This is the main body of a mains bench centrifuge, 10,000 a year, closed from below by a base on four 2.9 mm screws at (±18, −41) and (±33, 30), z 47. From the rotor's axis at bench level, front at −y: a motor mount buttons into a 52 mm hole at z 60; loaded rotors sweep radius 50 at z 69 and reach down to z 64; the lid shuts at radius 68.5, z 69, on a 2 mm hinge pin at y 64.5, z 73, its knuckles filling x 5 to 29 on each side; a 4 × 15 reed switch stands below the lid's magnet at (46, −46); and a latch 16.6 wide, underside z 60.7, slides 2.5 mm inward from y −65.3 against a 4 mm spring, with a tail screwed under it whose 5.4 × 6.8 post runs through the floor of the latch's pocket. A control board hangs on three screws, 7.5 mm behind a panel tilted 48°, whose 0.25 mm film covers four keys, two displays and a lamp, while a rocker (19.4 × 13), fuse holder (12.2) and cord grip (11.1) snap into the sides, and liquid may spill in the bowl.

Mains wiring inside calls for a flame-retardant plastic, and one piece has to place the bowl, hinge, latch and panel to each other. I mould it in ABS V0 with 2.4 mm walls, draft, and inside corners of mostly 1.2 mm radius.

The bowl narrows from 52.7 mm radius at its mouth to 50.5 at the floor, clear of the tubes. A ring stands 6 mm above the lid's shoulder and keeps splashes away from the lid's joint. The reed switch sits under 2 mm of unbroken plastic.

Slides form the openings for rocker, fuse, cord, latch and hinge pin. The pin's bore is 2.1 mm from the left and 1.95 mm in the right knuckle, so the pin is pressed in from the right and gripped only at that end. The slot in the latch's floor is 2.5 mm longer than the post that runs in it, and its ends stop the latch.

The board's pilot holes stand at 48° to the mould's pull, so they are drilled afterwards.

The model, in CadQuery:

```python
"""Housing."""

import math
import cadquery as cq

WALL, LEAN, DRAFT = 2.4, 2, 0.6
CORNER_R = WALL / 2
PLAN = [102, 96.5, 84.5, 77.5, 76, 76, 76]  # the skirt's radii, every 30 degrees from front to back
SKIRT_Z, STEP = 6, 4.3
LEDGE, LEDGE_R = [(-106, 12.5), (-36, 46), (80, 28)], 90  # y, z: the arch of the skirt's top
RIM_R, RIM_Z = 68.5, 69  # the shoulder on which the lid shuts
HAUNCH = [(RIM_R, 66.7), (106, 36)]  # r, z: the slope from the shoulder to the wall
RING_R, RING_TOP_R, RING_Z = 64.8, 62.4, 75
BOWL_R, BOWL_FLOOR_R, BOWL_Z, BOWL_HOLE = 52.7, 50.5, 60, 52
BROW = [(-66, 60), (-63.5, 76)]  # y, z: the flat above the panel
TOWER_W, BACK_Y, DECK_Z, RING_FLAT_Y = 82, 71, 68, 56.8
ROCKER_AT = (78.4, -6.7, 22)
ROCKER_CUT = (19.4, 13)
PAD_W = 24.5
PAD_TOP = 31
BACK = cq.Plane((0, BACK_Y, SKIRT_Z), (-1, 0, 0), (0, math.cos(math.radians(LEAN)), math.sin(math.radians(LEAN))))
CORD_AT, FUSE_AT = BACK.toWorldCoords((0, 28)), BACK.toWorldCoords((-21, 16))
CORD_HOLE = 11.1
CORD_FLATS = 10
FUSE_HOLE = 12.2
FUSE_FLATS = 11.2
PANEL_TILT = 48
PANEL = cq.Plane((0, -74.2, 50.8), (1, 0, 0), (0, -math.sin(math.radians(PANEL_TILT)), math.cos(math.radians(PANEL_TILT))))
FILM = 0.254
KEY_D = 9.5
OVERLAY = [(10.5, 9.4), (37, 9.4), (45.5, -2.5), (0, -31)]
OVERLAY_NOTCH = 5
KEYS = [(x, y) for x in (-28, 28) for y in (0, -12.4)]
DIGIT_W = 7.5
DISPLAY_H = 14
DISPLAYS = {2: (-12.6, -11.5), 3: (9.1, -11.5)}
LAMP = (-15.5, -23.6)
PANEL_WINDOWS = [(at, (digits * DIGIT_W + 0.6, DISPLAY_H + 0.6)) for digits, at in DISPLAYS.items()] + [(LAMP, (3.6, 3.6))]
BOARD_DEPTH, BOARD_T = 7.5, 1.6
BOARD_SCREWS = [(-36, -6.2), (36, -6.2), (0, -27.5)]
HINGE_Y = 64.5
HINGE_Z = 73
KNUCKLE_R = 4
PIN_SLIP, PIN_TIGHT = 2.1, 1.95  # its bores in the tower
KNUCKLE = (5, 29)  # the lid's knuckles lie between these x
MAGNET_AT = cq.Vector(65 * math.cos(math.radians(-45)), 65 * math.sin(math.radians(-45)), RIM_Z)
BOSS_D = 7
REED_D, REED_L, REED_GAP = 4, 15, 5.2  # so deep that it stays open while the lid lies on the latch's tooth
LATCH_AT = cq.Vector(0, -65.3, 60.7)
LATCH_W = 16.6
LATCH_T = 2
STROKE = 2.5
SLIDE_PLAY = 0.2
LUG_W = 5.4
LUG_L = 6.8
LUG_Y = 5.2
SILL_X = 5
SILL_Y = -68.4
TRACK_Z = 57.4
POCKET = (LATCH_W + 3 * SLIDE_PLAY, LATCH_AT.z - SLIDE_PLAY, RING_Z - WALL)  # width, floor, ceiling
SPRING_D = 4
SPRING_L = 8.8
SPRING_Z = 6.9
SPRING_AT = LATCH_AT + cq.Vector(0, LATCH_T, SPRING_Z)
MOUNT_R = 30
COLUMN_Z = 47
COLUMNS = [(-18, -41), (18, -41), (-33, 30), (33, 30)]
PILOT_22, PILOT_29, PILOT_DEPTH = 1.75, 2.3, 5.6  # for screws that form their thread


def tan(degrees):
    return math.tan(math.radians(degrees))


def rounded(points, corners):
    """A polygon, with a radius at the corner nearest to each of the given points."""
    sketch = cq.Sketch().polygon([*points, points[0]])
    for (x, y), radius in corners:
        sketch = sketch.reset().vertices(cq.selectors.NearestToPointSelector((x, y, 0))).fillet(radius)
    return sketch.reset()


def flared(at, size, z, height):
    """A block that starts as a rectangle at height z and widens by the draft."""
    more = 2 * abs(height) * tan(DRAFT)
    return (
        cq.Workplane("XY", origin=(at[0], at[1], z))
        .rect(*size)
        .workplane(offset=height)
        .rect(size[0] + more, size[1] + more)
        .loft(ruled=True)
    )


def egg(z, inset):
    """The housing's outline at height z."""
    inset += (z - SKIRT_Z) * tan(LEAN)
    radii = PLAN[::-1] + PLAN[1:-1]
    points = [
        cq.Vector(-(r - inset) * math.sin(math.radians(30 * k)), (r - inset) * math.cos(math.radians(30 * k)), z)
        for k, r in enumerate(radii)
    ]
    return cq.Wire.assembleEdges([cq.Edge.makeSpline(points, periodic=True)])


def footprint(inset):
    """Skirt, hinge tower and switch pad, as a plate at the skirt's foot."""
    back = BACK_Y - inset
    return (
        cq.Workplane(obj=cq.Solid.extrudeLinear(egg(SKIRT_Z, inset), [], cq.Vector(0, 0, WALL)))
        .union(
            cq.Workplane("XY", origin=(0, 0, SKIRT_Z))
            .box(TOWER_W - 2 * inset, back, WALL, centered=(True, False, False))
        )
        .union(
            cq.Workplane("XY", origin=(0, ROCKER_AT[1], SKIRT_Z))
            .box(ROCKER_AT[0] - inset, PAD_W - 2 * inset, WALL, centered=(False, True, False))
        )
        .cut(
            cq.Workplane("XY", origin=(0, back, SKIRT_Z))
            .box(200, 20, WALL, centered=(True, False, False))
        )
    )


def form(t):
    """The housing as a solid body, t inside its skin."""
    low = SKIRT_Z - t

    arch = rounded(
        [*[(y, z - t) for y, z in LEDGE], (LEDGE[-1][0], 0), (LEDGE[0][0], 0)],
        [(LEDGE[1], LEDGE_R - t)],
    )
    skirt = cq.Workplane(obj=cq.Solid.makeLoft([egg(low, t), egg(50, t)])).intersect(
        cq.Workplane("YZ", origin=(-90, 0, 0)).placeSketch(arch).extrude(180)
    )
    skirt = (
        skirt.edges("%BSPLINE")
        .filter(lambda e: e.BoundingBox().zmin > low + 1)
        .fillet(CORNER_R if t else 2)
    )

    inward = 0.85 * t
    crown = rounded(
        [
            (0, BOWL_Z - t),
            (0, 0),
            (HAUNCH[1][0] - t, 0),
            *[(r - t, z - t / 2) for r, z in HAUNCH[::-1]],
            (RIM_R - t - 0.1, RIM_Z - t),
            (RING_R - inward, RIM_Z - t),
            (RING_TOP_R - inward, RING_Z - t),
            (BOWL_R + inward, RING_Z - t),
            (BOWL_FLOOR_R + inward, BOWL_Z - t),
        ],
        [
            ((BOWL_FLOOR_R, BOWL_Z), 6 + t),
            ((RING_TOP_R, RING_Z), CORNER_R if t else 2),
            ((BOWL_R, RING_Z), CORNER_R if t else 0.6),
            ((RIM_R, RIM_Z), 1 if t else 0.8),
        ],
    )
    upper = cq.Workplane(obj=cq.Solid.makeLoft([egg(low, STEP + t), egg(80, STEP + t)])).intersect(
        cq.Workplane("YZ").placeSketch(crown).revolve(360, (0, 0, 0), (0, 1, 0))
    )
    # the panel, and the flat above it
    brow = [(y + t, z) for y, z in BROW]
    foot = PANEL.toWorldCoords((0, -50, -t))
    start = cq.Vector(0, *brow[0])
    rise = cq.Vector(0, *brow[1]) - start
    knee = start + rise * ((foot - start).dot(PANEL.zDir) / rise.dot(PANEL.zDir))
    upper = upper.cut(
        cq.Workplane("YZ", origin=(-70, 0, 0))
        .polyline([(foot.y, foot.z), (knee.y, knee.z), brow[1], (foot.y, brow[1][1])])
        .close()
        .extrude(140)
    )
    if t:
        upper = (
            upper.faces("%BSPLINE")
            .edges()
            .filter(lambda e: e.BoundingBox().zmin > low + 1)
            .fillet(CORNER_R)
        )
    else:
        upper = upper.faces(cq.selectors.ParallelDirSelector(PANEL.zDir)).edges("<Z").fillet(1)

    tower = (
        cq.Workplane("XY", origin=(0, 45, low))
        .rect(TOWER_W - 2 * t, 90)
        .extrude(DECK_Z - t - low, taper=DRAFT)
    )
    if t:
        tower = tower.edges(">Z").fillet(CORNER_R)
    tower = tower.cut(cq.Workplane("XY").cylinder(200, RING_TOP_R - 3))

    # the flat pad for the rocker switch
    pad_x = ROCKER_AT[0] - t + (ROCKER_AT[2] - low) * tan(DRAFT)
    pad = (
        cq.Workplane("XY", origin=(pad_x - 7.5, ROCKER_AT[1], low))
        .rect(15, PAD_W + 0.6 - 1.6 * t)
        .extrude(PAD_TOP - t * 0.7 - low, taper=DRAFT)
    )
    body = skirt.union(upper).union(tower).union(pad)
    body = body.cut(cq.Workplane(BACK).workplane(offset=-t).rect(300, 300).extrude(100))
    # the ring is flat where the lid swings
    y, z = RING_FLAT_Y - t * 0.6, DECK_Z - t
    body = body.cut(
        cq.Workplane("YZ", origin=(-50, 0, 0))
        .polyline([(y + 0.2, z), (80, z), (80, 80), (y, 80)])
        .close()
        .extrude(100)
    )
    if t:
        return (
            body.faces(cq.selectors.ParallelDirSelector(BACK.zDir))
            .edges()
            .filter(lambda e: e.Center().z > low + 1)
            .fillet(CORNER_R)
        )
    # where the tower's sides meet skirt and wall
    return (
        body.faces()
        .filter(lambda f: abs(abs(f.Center().x) - TOWER_W / 2) < 1)
        .edges("%BSPLINE")
        .filter(lambda e: e.BoundingBox().zlen > 20)
        .fillet(CORNER_R)
    )


def overlay_outline():
    notch, top, side, foot = OVERLAY
    outline = (
        cq.Workplane("XY")
        .moveTo(-side[0], side[1])
        .threePointArc(foot, side)
        .polyline(
            [top, notch, (notch[0], OVERLAY_NOTCH), (-notch[0], OVERLAY_NOTCH), (-notch[0], notch[1]), (-top[0], top[1])],
            includeCurrent=True,
        )
        .close()
        .val()
    )
    face = cq.Face.makeFromWires(outline)
    return face.fillet2D(1.5, face.Vertices()).outerWire()


def side_holes():
    """The holes for rocker, cord, fuse and hinge pin."""
    holes = [
        cq.Workplane("XY", origin=(ROCKER_AT[0] - WALL - 1, ROCKER_AT[1], ROCKER_AT[2]))
        .box(60, *ROCKER_CUT, centered=(False, True, True))
    ]
    for at, d, flats in ((CORD_AT, CORD_HOLE, CORD_FLATS), (FUSE_AT, FUSE_HOLE, FUSE_FLATS)):
        plane = cq.Plane((at.x, at.y - WALL - 1, at.z), (-1, 0, 0), (0, 1, 0))
        holes.append(
            cq.Workplane(plane)
            .placeSketch(cq.Sketch().circle(d / 2).rect(20, flats, mode="i"))
            .extrude(60)
        )
    for d, x, side in ((PIN_SLIP, KNUCKLE[0] + 1, -1), (PIN_TIGHT, KNUCKLE[1] - 1, 1)):
        pin = cq.Solid.makeCylinder(d / 2, 100, cq.Vector(x, HINGE_Y, HINGE_Z), cq.Vector(side, 0, 0))
        holes.append(cq.Workplane(obj=pin))
    return holes


def housing_moulding():
    pocket_w, floor, ceiling = POCKET
    inside = form(WALL)

    # floor and cheeks of the latch's pocket, and the track for its tail
    room = inside.cut(flared((0, -MOUNT_R - 1 - 37 / 2), (pocket_w + 3, 37), TRACK_Z, 17))
    # behind the notch
    room = room.cut(
        cq.Solid.makeCone(BOSS_D / 2 + 2.2, BOSS_D / 2 + 2.4, 9, MAGNET_AT - cq.Vector(0, 0, WALL + 0.5))
    )
    # socket of the reed switch
    socket = REED_GAP + REED_L - 4
    room = room.cut(cq.Solid.makeCone(3.4, 3.6, socket, MAGNET_AT - cq.Vector(0, 0, socket)))
    for x, y in COLUMNS:
        room = room.cut(cq.Solid.makeCone(3, 3.2, BOWL_Z - COLUMN_Z, cq.Vector(x, y, COLUMN_Z)))
    for x, y in BOARD_SCREWS:  # pads for the board, which hang plumb from the panel
        at = PANEL.toWorldCoords((x, y + 2.2, -BOARD_DEPTH))
        z = PANEL.toWorldCoords((x, y, -BOARD_DEPTH - BOARD_T)).z - 5
        room = room.cut(
            flared((at.x, at.y - 4), (4.4, 8), z, 20).intersect(
                cq.Workplane(PANEL)
                .workplane(offset=-BOARD_DEPTH)
                .moveTo(x, y - 2.4 + 25)
                .rect(50, 50)
                .extrude(50)
            )
        )

    pocket = (
        cq.Workplane("XY", origin=(0, -57, floor))
        .box(pocket_w, 24, RING_Z - floor, centered=(True, True, False))
        .intersect(inside)
        .union(
            cq.Workplane("XY", origin=(0, LATCH_AT.y, floor))
            .box(pocket_w, 14, ceiling - floor, centered=(True, True, False))
        )
    )
    # seat and peg of the spring
    seat = SPRING_AT + cq.Vector(0, SPRING_L, 0)
    pocket = pocket.cut(cq.Solid.makeCylinder(SPRING_D / 2 + 0.4, 3, seat, cq.Vector(0, 1, 0)))
    pocket = pocket.cut(cq.Solid.makeCone(1.45, 1.2, 2, seat, cq.Vector(0, -1, 0)))
    # the slot whose ends stop the latch
    pocket = pocket.union(
        cq.Workplane("XY", origin=(0, LATCH_AT.y + LUG_Y + STROKE / 2, floor))
        .rect(LUG_W + 2 * SLIDE_PLAY, LUG_L + STROKE)
        .extrude(TRACK_Z - floor - 0.1)
    )

    housing = form(0)
    rear = BACK_Y - (DECK_Z - SKIRT_Z) * tan(LEAN)
    top = HINGE_Z + KNUCKLE_R
    top_corners = [(rear - (top - DECK_Z) * tan(LEAN), top), (HINGE_Y - KNUCKLE_R + 0.2, top)]
    knuckle = rounded(
        [(HINGE_Y - KNUCKLE_R, DECK_Z), (rear, DECK_Z), *top_corners],
        [(corner, 3.3) for corner in top_corners],
    )
    side = TOWER_W / 2 - (DECK_Z - SKIRT_Z) * tan(DRAFT)
    knuckles = [(-side, -KNUCKLE[1]), (-KNUCKLE[0], KNUCKLE[0]), (KNUCKLE[1], side)]
    for x0, x1 in knuckles:
        lean = 10 * tan(DRAFT)
        drafted = (
            cq.Workplane("XZ", origin=(0, 100, 0))
            .polyline([(x0, DECK_Z), (x1, DECK_Z), (x1 - lean, DECK_Z + 10), (x0 + lean, DECK_Z + 10)])
            .close()
            .extrude(100)
        )
        lug = cq.Workplane("YZ", origin=(x0 - 1, 0, 0)).placeSketch(knuckle).extrude(x1 - x0 + 2)
        housing = housing.union(lug.intersect(drafted))
    housing = housing.cut(room)
    for x0, x1 in knuckles:  # cored from below
        housing = housing.cut(
            cq.Workplane("XY", origin=((x0 + x1) / 2, HINGE_Y - 0.3, DECK_Z - 2 * WALL))
            .rect(x1 - x0 - 5, 3.4)
            .extrude(9 + WALL, taper=1)
        )
    housing = housing.cut(pocket)
    for x in (-SILL_X, SILL_X):  # two sills bear the latch's stem
        housing = housing.union(flared((x, SILL_Y + 1.5), (1.5, 3), floor, -3.6))
    housing = housing.cut(footprint(WALL / 2))  # rebate for the base
    housing = housing.cut(
        cq.Workplane("XY", origin=(0, 0, BOWL_Z + 1)).circle(BOWL_HOLE / 2).extrude(-WALL - 2)
    )
    # notch for the lid's boss
    housing = housing.cut(cq.Solid.makeCone(BOSS_D / 2 + 0.6, BOSS_D / 2 + 0.8, 8, MAGNET_AT))
    reed_top = MAGNET_AT - cq.Vector(0, 0, REED_GAP)
    housing = housing.cut(
        cq.Solid.makeCone(REED_D / 2 + 0.24, REED_D / 2 + 0.1, REED_L, reed_top - cq.Vector(0, 0, REED_L))
    )
    housing = housing.cut(cq.Solid.makeCone(REED_D / 2 - 0.5, REED_D / 2 - 0.6, REED_GAP - 2, reed_top))
    housing = housing.cut(
        cq.Workplane("XY", origin=(0, 0, COLUMN_Z))
        .pushPoints(COLUMNS)
        .circle(PILOT_29 / 2)
        .extrude(BOWL_Z - WALL - COLUMN_Z)
    )
    for hole in side_holes():
        housing = housing.cut(hole)
    film = overlay_outline().offset2D(0.2)[0].moved(PANEL.location)
    housing = housing.cut(cq.Solid.extrudeLinear(film, [], PANEL.zDir * -FILM))
    for at, size in PANEL_WINDOWS:
        housing = housing.cut(cq.Workplane(PANEL).moveTo(*at).rect(*size).extrude(-WALL - 1))
    return housing.cut(cq.Workplane(PANEL).pushPoints(KEYS).circle(KEY_D / 2).extrude(-WALL - 1))


def make_housing():
    return housing_moulding().cut(
        cq.Workplane(PANEL)
        .workplane(offset=-BOARD_DEPTH)
        .pushPoints(BOARD_SCREWS)
        .circle(PILOT_22 / 2)
        .extrude(PILOT_DEPTH)
    )


result = make_housing()
```
